This part joins the ceiling plate of a hanging SCARA robot to the block that carries the robot. Positions are from the shoulder axis, x forward, in mm.

- Plate and block are parallel, 155 apart.
- Both have nine clearance holes for M6 at (-119, ±53), (-119, ±20), (-81, ±53), (-51, ±34) and (-23, 0).
- A 6 mm dowel locates each end: (-79, 0) above, (-34, 0) below.
- A cable elbow swings ±125° from straight ahead about a post at (22.5, 0). Its sleeve is 40 in diameter, from 39 to 85 out, with a 43 lip at the end, and must not touch.
- Room: back to x -135, sides to ±83, clear of M8 heads at (-116, ±75).
- Loads: about 26 kg hanging, 75 N m of tilt at the shoulder axis, 1300 N m of twist at an end-stop blow.
- Indoors, visible. 300 a year.

The section is the same from end to end, and 300 pieces use about 47 m a year, so it is sawn from a hollow 6063-T6 extrusion. Only the ends are machined: faced, tapped M6 14 deep, and reamed for the dowels.

The swinging sleeve sets the outline. The back is 134 wide, and two arcs run forward to a rounded point. At 125° the sleeve passes the flank with nearly 4 mm to spare; a rectangular column reaching the front screw would stand in its way.

Strength is not the issue. With 7 mm walls round roughly 11,000 mm², the twist gives 1,300,000 / (2 × 11,000 × 7), about 8 MPa. The inside is shaped for the screws instead: 16 mm round bosses, solid back corners and a solid point, with a 7 mm web along the middle. The upper dowel sits in a boss on that web, the lower one in the solid point.

The model, in FreeCAD:

```python
"""Column. The origin lies on the shoulder axis, 221 below the block's top face; z points up."""

import math
import FreeCAD as App
import Part
from FreeCAD import Vector

SCREW = 6
PITCH = 1.0


def both_sides(*points):
    return [(x, side * y) for x, y in points for side in (-1, 1)]


COLUMN_TOP = 376
BLOCK_TOP = 221
PLATE_X = -41
DOWEL = 6
COLUMN_BACK, COLUMN_HALF, COLUMN_WALL, COLUMN_CORNER = -132, 67, 7, 6
COLUMN_FLANK = [(-95, COLUMN_HALF), (-46, 45), (-8, 0)]  # an arc to the point, past which the conduit swings
COLUMN_SCREWS = [*both_sides((-119, 53), (-119, 20), (-81, 53), (-51, 34)), (-23, 0)]
COLUMN_DOWEL = [(PLATE_X - 38, 0)]
BLOCK_DOWEL = [(-34, 0)]
SCREW_PORT = 16  # bosses in the column's hollow section


def disc(x, y, r):
    return Part.Face(Part.Wire(Part.makeCircle(r, Vector(x, y, 0))))


def rectangle(x, y, length, width):
    """A rectangle centred on (x, y)."""
    return Part.makePlane(length, width, Vector(x - length / 2, y - width / 2, 0))


def column_skin():
    """The outline of the column, with its corners rounded."""
    start, middle, point = [Vector(x, y, 0) for x, y in COLUMN_FLANK]
    flank = Part.Arc(start, middle, point).toShape().Curve
    centre, radius = flank.Center, flank.Radius
    r, big = COLUMN_CORNER, 10 * COLUMN_CORNER

    # centres of the roundings at the point and at the start of the flank
    nose = Vector(centre.x + math.sqrt((radius - r) ** 2 - centre.y ** 2), 0, 0)
    y = COLUMN_HALF - big
    shoulder = Vector(centre.x + math.sqrt((radius - big) ** 2 - (y - centre.y) ** 2), y, 0)

    # where they touch the flank
    nose_end = centre + (nose - centre) * (radius / (radius - r))
    shoulder_end = centre + (shoulder - centre) * (radius / (radius - big))
    shoulder_start = Vector(shoulder.x, COLUMN_HALF, 0)
    bisector = (shoulder_start - shoulder) + (shoulder_end - shoulder)
    shoulder_middle = shoulder + bisector * (big / bisector.Length)

    corner_start = Vector(COLUMN_BACK, COLUMN_HALF - r, 0)
    corner_end = Vector(COLUMN_BACK + r, COLUMN_HALF, 0)
    k = r * (1 - math.sqrt(0.5))
    corner_middle = Vector(COLUMN_BACK + k, COLUMN_HALF - k, 0)

    # one side from the back to the nose; two points make a line, three an arc
    side = [
        [corner_start, corner_middle, corner_end],
        [corner_end, shoulder_start],
        [shoulder_start, shoulder_middle, shoulder_end],
        [shoulder_end, middle, nose_end],
    ]
    outline = [[Vector(p.x, -p.y, 0) for p in points] for points in side]
    outline.append([Vector(nose_end.x, -nose_end.y, 0), Vector(nose.x + r, 0, 0), nose_end])
    outline += [points[::-1] for points in reversed(side)]
    outline.append([corner_start, Vector(corner_start.x, -corner_start.y, 0)])
    curves = [Part.Arc(*points) if len(points) == 3 else Part.LineSegment(*points) for points in outline]
    return Part.Face(Part.Wire([curve.toShape() for curve in curves]))


def column_section():
    skin = column_skin()
    cutters = [disc(x, y, SCREW_PORT / 2) for x, y in COLUMN_SCREWS + COLUMN_DOWEL]
    cutters += [rectangle(x, y * 1.1, SCREW_PORT + 10, SCREW_PORT + 10) for x, y in COLUMN_SCREWS[:2]]
    cutters.append(rectangle(0, 0, -2 * COLUMN_BACK, COLUMN_WALL))
    cutters.append(disc(*COLUMN_FLANK[-1], SCREW_PORT * 2))
    voids = skin.makeOffset2D(-COLUMN_WALL).cut(cutters)
    # in and out again, to round the corners of the voids
    return skin.cut([f.makeOffset2D(-1.5).makeOffset2D(1.5) for f in voids.Faces if f.Area > 100]).Faces[0]


def end_holes(dowels, z, way):
    """Tapped holes and reamed dowel holes that run from the level z up (way 1) or down (way -1)."""
    axis = Vector(0, 0, way)
    holes = []
    for x, y in COLUMN_SCREWS:
        holes.append(Part.makeCylinder(SCREW / 2, 14, Vector(x, y, z), axis))
        holes.append(Part.makeCylinder((SCREW - PITCH) / 2, 3 * PITCH, Vector(x, y, z + way * 14), axis))
    for x, y in dowels:
        holes.append(Part.makeCylinder(DOWEL / 2, 9, Vector(x, y, z), axis))
    return holes


column = column_section().extrude(Vector(0, 0, COLUMN_TOP - BLOCK_TOP)).removeSplitter()
column = column.translated(Vector(0, 0, BLOCK_TOP))
column = column.cut(end_holes(COLUMN_DOWEL, COLUMN_TOP, -1) + end_holes(BLOCK_DOWEL, BLOCK_TOP, 1))

result = column
Part.show(result)
```
